- Job: two of these hold an upper guide tube above a lower one, at each end of a wall-guided washing robot. The lower tube is fixed to the frame; the upper one has no other support.
- Datum: the machine's centreline, x along the tubes, z = 0 on the lower tube's top.
- Both tubes are stainless, 35 mm wide with 2.5 mm corner radii. The upper one's underside is at z = 18. They overlap from x = −188 to 188.
- 5 mm dowels stick 1.5 mm into the gap, at x = −134.5 from below and x = 134.5 from above.
- Load: a wall roller pushes the upper tube along x with 800 N, acting at z = 53.
- Hosed down daily; slurry must wash out.
- Needed: 240 a year.

Two stands share 800 N along the tubes, 400 N each, and the push acts 53 mm up, so they also work as a couple. I set them at x = ±104: 208 mm apart, the couple is only about 205 N up and down, and 5 mm stays free beside each dowel.

Each is a U of 3 mm 304 sheet, 46 mm wide and 18 mm high, with its legs down. A leg takes 200 N sideways. Welded at both ends, it bends with 200 × 18 / 2 = 1,800 N mm on a 45 mm³ section, or 40 MPa. A solid block would be stiffer than needed and would trap dirt against both tubes; the U is open from front to back and rinses through.

It is 30 mm long, which is the flat of a 35 mm tube between its corner radii, so the welds lie on flat metal. The blank is a plain laser-cut strip with two folds.

The part in build123d (millimetres):

```python
"""Sleeve stand. Here x = 0 is its own middle, which stands at x = 104 or -104 from the machine's centreline; z = 0 is the lower tube's top."""

import math
from build123d import *

SHEET = 3
SLEEVE = (35, 17, 2)
LOW_BAR_Z = 148
HIGH_BAR_Z = 183
STAND_W = 46
Z = Vector(0, 0, 1)


def both(u, centre=0):
    return (centre - u, centre + u)


def outline(points):
    """A flat shape through corners (u, v) or (u, v, radius)."""
    face = Face(Wire.make_polygon([p[:2] for p in points]))
    for p in points:
        if len(p) > 2:
            face = face.fillet_2d(p[2], [min(face.vertices(), key=lambda v: (v.center() - Vector(p[:2])).length)])
    return face if face.normal_at().Z > 0 else -face


def shifted(points, by):
    """An open line of corners moved to its left; each radius keeps its centre."""
    ways = [(Vector(b[:2]) - Vector(a[:2])).normalized() for a, b in zip(points, points[1:])]
    moved = []
    for p, a, b in zip(points, ways[:1] + ways, ways + ways[-1:]):
        at = Vector(p[:2]) + Z.cross(a + b) * (by / (1 + a.dot(b)))
        moved.append((at.X, at.Y, *(r - math.copysign(1, a.cross(b).Z) * by for r in p[2:])))
    return moved


def folded(points, t):
    """The section of a folded sheet that lies to the left of a line of corners, bent to 1.25 x its thickness."""
    ways = [Vector(b[:2]) - Vector(a[:2]) for a, b in zip(points, points[1:])]
    line = [points[0], *((*p, 1.25 * t + t * (a.cross(b).Z > 0)) for p, a, b in zip(points[1:], ways, ways[1:])), points[-1]]
    return outline(line + shifted(line, t)[::-1])


def slab(face, axis, span, mode=Mode.ADD):
    """A flat shape drawn out along an axis; its two coordinates are the other axes in their order."""
    plane = {"x": Plane.YZ.offset(min(span)), "y": Plane.XZ.offset(-max(span)), "z": Plane.XY.offset(min(span))}[axis]
    extrude(plane * face, amount=abs(span[1] - span[0]), dir=plane.z_dir, mode=mode, clean=False)


h = HIGH_BAR_Z - LOW_BAR_Z - SLEEVE[1]
with BuildPart() as part:
    slab(folded([(STAND_W / 2, 0), (STAND_W / 2, h), (-STAND_W / 2, h), (-STAND_W / 2, 0)], SHEET), "y", both(15))

result = part.part
```
